- Closes the gear chamber of a worm drive and carries the output shaft's rear bearing.
- Datum: the housing's seat, a ledge in an 82 mm bore; plus points into the gears.
- Bearing: 35 mm outside, 10 mm wide, from −3 to +7, with a 22.8 mm inner ring that must turn freely.
- The wheel's rear face is at +6. It has a recess 44 mm across at the mouth, narrowing to 42 mm at its floor at +7.5.
- M4 screws enter the housing at x, y = (37, −3), (−28, 24) and (−13, −34.5).
- A sensor board stands 3 mm behind the plate on M3 screws at (0, ±24.5). Six 1 mm wires must reach it from the gear side at (22, −26).
- The cover's inside is 10.5 mm behind the seat, and its locating rim 9 mm.
- Radial load: up to 2.7 kN at peak. The gears are greased.
- Make 600 a year.

What counts is that the bearing seat runs true to the housing's bore. Both diameters are therefore turned in one chucking, from 6061-T6.

The rim is 81.95 mm in the 82 mm bore and takes the radial load directly, so the screws only take the shaft's axial push and a tilt. The bearing's middle is 4.25 mm in front of the rim's, which makes 2.7 x 4.25 = 11.5 N m, or about 11.5 / (1.5 x 0.037) = 210 N on the worst screw, little for an M4. At 2.7 kN the bearing presses on its seat with 2700 / (35 x 10) = 7.7 MPa, which aluminium bears easily.

The plate is 4.5 mm thick, too thin for a 10 mm bearing. A 42 mm boss rises 7 mm, its last 1 mm inside the wheel's recess, with just over 0.5 mm of room round its chamfered edge and 0.5 mm in front, so the bearing costs no extra length. Its seat is 34.99 mm, a light press. Behind it a 1.5 mm lip with a 28 mm hole stops the outer ring and clears the inner one.

The three 4.5 mm screw holes, two M3 threads and an 11 mm wire hole are drilled in a jig.

The part in build123d (millimetres):

```python
"""Bearing plate. The housing's seat, the brief's datum, is at z = -13 here; +z points into the gears."""

from build123d import *

THREADS = {2: (0.4, 1.6, 2.4), 3: (0.5, 2.5, 3.4), 4: (0.7, 3.3, 4.5), 5: (0.8, 4.2, 5.5), 6: (1, 5, 6.6), 8: (1.25, 6.8, 9), 10: (1.5, 8.5, 11)}
PLAY = 0.05  # off a shaft that turns or slides in its bore
PRESS = 0.01
OUT_BEARING = (17, 35, 10)
REAR_BEARING_Z = -16
BEARING_LIP = 28
CHAMBER_D = 82
CHAMBER_Z = -13
PLATE_T = 4.5
PLATE_BOSS_D = 42
BAR_Y = -3
PLATE_SCREWS = [(37, BAR_Y), (-28, 24), (-13, -34.5)]  # the first goes on through the housing into the drive's mounting bar
PLATE_LEAD_HOLE = (22, -26)
SENSOR_SCREWS_AT = 24.5
DOWN = (Align.CENTER, Align.CENTER, Align.MAX)


def drilled(d, depth):
    Cylinder(d / 2, depth, align=DOWN, mode=Mode.SUBTRACT)


def cleared(size, depth):
    drilled(THREADS[size][2], depth)


def profile(*corners):
    """Half section of a turned piece: (radius, z), or (radius, z, chamfer)."""
    spots, points = [Vector(*c[:2]) for c in corners], []
    for k, corner in enumerate(corners):
        beside = spots[k - 1], spots[(k + 1) % len(spots)]
        points += [spots[k] + (b - spots[k]).normalized() * corner[2] for b in beside] if len(corner) > 2 else [spots[k]]
    return Plane.XZ * Face(Wire.make_polygon(points))


rear, r, seat, top = CHAMBER_Z - PLATE_T, (CHAMBER_D - PLAY) / 2, (OUT_BEARING[1] - PRESS) / 2, REAR_BEARING_Z + OUT_BEARING[2]
with BuildPart() as plate:
    revolve(profile((BEARING_LIP / 2, rear), (r, rear, 0.3), (r, CHAMBER_Z, 0.5), (PLATE_BOSS_D / 2, CHAMBER_Z), (PLATE_BOSS_D / 2, top, 0.5),
                    (seat, top, 0.5), (seat, REAR_BEARING_Z), (BEARING_LIP / 2, REAR_BEARING_Z)))
    with Locations(*[(*p, CHAMBER_Z) for p in PLATE_SCREWS]):
        cleared(4, PLATE_T)
    with Locations((0, SENSOR_SCREWS_AT, CHAMBER_Z), (0, -SENSOR_SCREWS_AT, CHAMBER_Z)):
        drilled(3, PLATE_T)  # M3
    with Locations((*PLATE_LEAD_HOLE, CHAMBER_Z)):
        drilled(11, PLATE_T)

result = plate.part
```
